A hand-held 3D scanner looks out through two round cameras. Each needs a front ring that closes the housing round the lens and carries its lights. Distances are back from the ring's front plane, on the lens axis.

- Housing: its rim ends at 18 mm, 68 mm across, round a 54.2 mm hole. The ring is bonded in.
- Lens: 20 mm across, front at 6 mm; it comes from behind.
- LED ring: 39.9 mm outside, 4 mm thick, back at 9 mm, bonded in. Its wires leave to the rear.
- Tinted light ring: 56 × 49 mm, 1.5 mm thick, flush with the front, bonded in.
- A bridge between the cameras is bonded to the ring's flank from 3.5 to 10 mm. The bead's outer side lies at radius 32.2 mm, widening to 33.6 mm.
- It takes the knocks when the scanner is put down. At most 100 g.
- 3,000 a year.

Every neighbour is round and on one axis, so the bezel is turned from heavy aluminium tube. At 3,000 a year that needs no mould, and metal stands the knocks.

Outside, a cone runs from 68 mm at the housing, where it is flush, to 60 mm at the front. It leaves 1.4 mm for the bridge's adhesive. Behind the 68 mm shoulder a 54 mm spigot, 4 mm long, centres the ring in the housing.

Inside, a 40 mm bore takes the LED ring. A lip 1.5 mm thick with a 34 mm opening stops it at 9 mm, and leaves room for lens and wires. Behind the lip the bore opens to 50 mm, which saves weight. The whole ring comes to about 85 g.

A groove in the front face, 56.2 × 48.8 mm and 1.5 mm deep, holds the light ring flush with 0.1 mm of play a side.

The model, in build123d:

```python
"""Camera bezel."""

import math
from build123d import *

LEAD_IN = 0.5
EDGE = 0.3
BEZEL_D, BEZEL_FACE, BEZEL_L, BEZEL_BORE, BEZEL_NECK = 68, 60, 18, 40, 54
BEZEL_SPIGOT, LAMP_BACK = 4, 9
LIGHT_RING, RING_PLAY = (56, 49, 1.5), 0.2


def chamfered(corners):
    """The outline through corners (r, z); a third number is that corner's chamfer."""
    points = []
    for before, here, after in zip([corners[-1], *corners], corners, [*corners[1:], corners[0]]):
        if len(here) == 2:
            points.append(here)
            continue
        for other in (before, after):
            share = here[2] / math.dist(here[:2], other[:2])
            points.append((here[0] + (other[0] - here[0]) * share, here[1] + (other[1] - here[1]) * share))
    return points


def half_section(corners):
    with BuildSketch(Plane.XZ) as sketch:
        with BuildLine():
            Polyline(*chamfered(corners), close=True)
        make_face()
    return sketch.sketch


def turned(corners):
    with BuildPart() as piece:
        revolve(half_section(corners), Axis.Z)
    return piece.part


def ring(outer, bore, z, height, edge=0):
    corner = (edge,) if edge else ()
    return turned([(bore / 2, z, *corner), (outer / 2, z, *corner), (outer / 2, z + height, *corner), (bore / 2, z + height, *corner)])


def bezel_profile():
    bore, neck, back = BEZEL_BORE / 2, BEZEL_NECK / 2, -BEZEL_L - BEZEL_SPIGOT
    return [(neck - 2, back), (neck, back, LEAD_IN), (neck, -BEZEL_L), (BEZEL_D / 2, -BEZEL_L, EDGE), (BEZEL_FACE / 2, 0, LEAD_IN), (bore, 0, 1), (bore, -LAMP_BACK), (bore - 3, -LAMP_BACK),
            (bore - 3, -LAMP_BACK - 1.5), (neck - 2, -LAMP_BACK - 1.5)]


outer, inner, t = LIGHT_RING
with BuildPart() as bezel:
    revolve(half_section(bezel_profile()), Axis.Z)
    add(ring(outer + RING_PLAY, inner - RING_PLAY, -t, t), mode=Mode.SUBTRACT)

result = bezel.part
```
